- Closes both ends of a work stand's column; one plate is the foot on the floor, the other carries a post. The same piece should serve at both ends.
- 400 a year, two to a stand.
- Datum: plate centre. The column is a square tube, 160 mm outside, wall 5, outer corner radius 10, centred and welded all round.
- The post is a round tube, 60 mm outside, wall 5, centred and welded on top.
- Welding current of 350 A returns from the foot plate through a 70 mm² cable lug: M8, palm 22 mm across, lying flat outside the column.
- Carries light work of a few kilograms, in spatter and dust.

Both ends take the same weld, so one laser-cut plate serves twice. S235 welds readily to the tubes. At 195 mm square it stands 17.5 mm past the column on every side, room for a fillet weld. It is 10 mm thick. The lug's M8 screw, 14 mm long, passes 5.2 mm of lug and washer and holds in 8.8 mm of thread; its end stays 1.2 mm off the floor.

The lug needs a flat spot clear of the tube. Along a side there is only 17.5 mm, less than its 22 mm palm. At the corner, 88 mm out both ways, the column's rounded edge is 15.5 mm from the hole, and the palm needs 11. That leaves 4.5 mm for the column's weld, so its leg is kept to 4 mm at this corner. Outward, the palm overhangs the plate by less than 2 mm. The thread goes right through. The stand is painted, and paint under the palm would force the 350 A through the screw and heat the joint, so a spot 24 mm across round the foot's thread is masked before painting and stays bare.

An 11 mm hole in the middle vents the column while it is welded shut. On the top plate it lies inside the post. The corners are rounded to 10 mm.

Three M8 anchors hold the foot to the floor. The stand weighs about 17 kg and its work lies 590 mm up, so without them a push of some 30 N there tips it over the plate's edge, 97.5 mm from the middle. The plate has a hole for them at each of the other three corners, 87 mm out both ways. A push of 300 N then pulls one anchor with at most 300 x 590 / 184.5 = 960 N, which an M8 anchor bears in sound concrete. The column and the top plate leave no room for a hammer drill above the holes, so the floor is marked through them and drilled with the stand set aside. They are 11 mm wide, which lets an anchor stand 1.5 mm off its mark, and 5 mm of steel is left outside them. The column's rounded edge is 14 mm from their middles, and a 16 mm washer on an anchor that far off takes up to 9.5 mm of it, so the weld's leg is kept to 4 mm at these corners too. On the top plate they stay empty.

The part in CadQuery (millimetres):

```python
"""Stand plate."""

import cadquery as cq

CLEARANCE = {3: 3.4, 4: 4.5, 5: 5.5, 6: 6.6, 8: 9, 10: 11, 12: 13.5, 16: 18}

STAND_PLATE = 195
STAND_PLATE_T = 10
RETURN_SCREW_M = 8
RETURN_SCREW = (88, 88)  # the welding current's way back; on the foot, a spot 24 across is masked from paint
ANCHOR_HOLES = [(87, -87), (-87, -87), (-87, 87)]  # M8 floor anchors; the lug has the fourth corner

plate = (
    cq.Workplane("XY")
    .box(STAND_PLATE, STAND_PLATE, STAND_PLATE_T, centered=(True, True, False))
    .edges("|Z")
    .fillet(10)
    .faces(">Z")
    .workplane(origin=(0, 0, 0))
    .hole(CLEARANCE[10])  # vents the column
    .pushPoints([RETURN_SCREW])
    .hole(RETURN_SCREW_M)
    .pushPoints(ANCHOR_HOLES)
    .hole(CLEARANCE[10])  # wide, for the scatter of holes drilled to a mark
)

result = plate
```
